Design the right-hand side frame, as seen from the front, of a quadcopter's camera bay; 1,000 a year.

Datum: frame centre line, nose towards −y, z from the lower plate's top.

- The upper plate's underside is at z = 30.5. Both plates are 2.5 mm thick. Their square front ends, at y = −56.25 (lower) and −53.25 (upper), need shielding from frontal hits.
- M3 screws at x = 13.1: from below at y = −48, 5.5 mm deep, and at y = −41.5, passing on into the camera mount; from above at y = −48, 4.6 mm deep.
- The camera is 20 mm wide, centred on x = 0.
- Its soft mount enters from outside, spans y = −52 to −38.5, is 18.8 mm high about z = 15.25, and wants 0.3 mm of squeeze. It must not slip inwards.
- Propeller tips sweep 65 mm about (84.2, −83). Keep 5 mm clear.

An action camera can put 7 N on the upper screw. Expect crashes.

Threads in both end faces and hard frontal knocks call for metal: 7075-T6, milled from plate.

The side is a C, open to the rear, 5.8 mm thick. Its inner face lies at x = 10.2, which leaves the camera 0.2 mm. Foot and head are 6 mm high, enough for the screws. The throat between them is 18.5 mm and squeezes the mount by 0.3 mm. A gusset 1.2 mm thick closes the throat's upper front corner on the inner side; it stops the mount and stiffens the head.

A lip rises in front of the upper plate and a toe drops in front of the lower one, each over the full 2.5 mm. A cutter leaves a radius in those corners, so both are relieved and the plates' square ends can seat.

The spine is at least 3.7 mm deep. With 7 N acting 6 mm from its middle, it sees about 3 MPa.

The part in CadQuery (millimetres):

```python
"""Right cheek. Here x = 0 is its inner face, which lies 10.2 from the frame's centre line; y and z are the frame's."""

import cadquery as cq

M3 = 3
BUTTON_H = 1.65
PLATE_T = 2.5
ARM_T = 5
STANDOFF_H = 23
EDGE = 0.5  # chamfer along the front of the outer face
Z_BOTTOM = BUTTON_H
Z_ARM = Z_BOTTOM + PLATE_T
Z_MIDDLE = Z_ARM + ARM_T
Z_DECK = Z_MIDDLE + PLATE_T
Z_TOP = Z_DECK + STANDOFF_H
CHEEK_T = 5.8
HORN_Y = -53.5
TOE_Y = -56.5
CAGE_H = Z_TOP - Z_ARM
CAGE_Y = -48
HEEL_SCREW_Y, HEEL_Y, THROAT_Y, HEAD_Y, JAW_H = -41.5, -38.5, -52, -44, 6
THROAT_R, GUSSET_Z, GUSSET_T = 1.6, 15, 1.2
RELIEF_W, RELIEF_H, RELIEF_R = 2.3, 1.2, 1.1  # lets the plates' square ends seat behind lip and toe
FACETS = [(-54.3, CAGE_H + PLATE_T, 0), (-55.5, CAGE_H + 1.9, 0), (-56, 16, 0), (-58.3, 9.2, 0), (-62, 1.2, 0)]
LIP = [(HORN_Y + RELIEF_W, CAGE_H, 0), (HORN_Y + RELIEF_W, CAGE_H - RELIEF_H, RELIEF_R), (HORN_Y, CAGE_H - RELIEF_H, RELIEF_R), (HORN_Y, CAGE_H + PLATE_T, 0)]
TOE = [(TOE_Y - 2, -PLATE_T, 0), (TOE_Y, -PLATE_T, 0), (TOE_Y, RELIEF_H, RELIEF_R), (TOE_Y + RELIEF_W, RELIEF_H, RELIEF_R), (TOE_Y + RELIEF_W, 0, 0)]
CHEEK_FRONT = [*LIP, *FACETS, *TOE, (HEEL_Y, 0, 0), (HEEL_Y, JAW_H, 0), (THROAT_Y, JAW_H, THROAT_R)]
CHEEK_HEAD = [(HEAD_Y, CAGE_H - JAW_H, 0), (HEAD_Y, CAGE_H, 0)]
CHEEK_SIDE = [*CHEEK_FRONT, (THROAT_Y, CAGE_H - JAW_H, THROAT_R), *CHEEK_HEAD]
GUSSET_SIDE = [*CHEEK_FRONT, (THROAT_Y, GUSSET_Z, 3), *CHEEK_HEAD]
BREAK = 0.2


def profile(corners):
    """The sketch through corners (x, y, radius)."""
    points = [c[:2] for c in corners]
    sketch = cq.Sketch().polygon([*points, points[0]])
    for x, y, radius in corners:
        if radius:
            sketch = sketch.reset().vertices(cq.selectors.NearestToPointSelector((x, y, 0))).fillet(radius)
    return sketch.reset()


def mouths(part, d, *heights):
    """The rims of the holes of diameter d in the faces at these heights."""
    rims = part.edges("%CIRCLE").filter(lambda e: abs(2 * e.radius() - d) < 0.01)
    return rims.filter(lambda e: any(abs(e.Center().z - z) < 0.01 for z in heights))


cheek = (
    cq.Workplane("YZ")
    .placeSketch(profile(CHEEK_SIDE))
    .extrude(CHEEK_T)
    .faces(">X")
    .edges()
    .filter(lambda e: e.Center().y < FACETS[0][0] and e.Center().z > 2 * RELIEF_H)
    .chamfer(EDGE)
)
cheek = cheek.union(cq.Workplane("YZ").placeSketch(profile(GUSSET_SIDE)).extrude(GUSSET_T))

jaw_holes = (
    cq.Workplane("XY")
    .pushPoints([(CHEEK_T / 2, CAGE_Y), (CHEEK_T / 2, HEEL_SCREW_Y)])
    .circle(M3 / 2)
    .extrude(JAW_H)
)
head_hole = cq.Workplane("XY", origin=(CHEEK_T / 2, CAGE_Y, CAGE_H)).circle(M3 / 2).extrude(-JAW_H)
cheek = cheek.cut(jaw_holes).cut(head_hole)
cheek = mouths(cheek, M3, 0, CAGE_H).chamfer(BREAK)

result = cheek
```
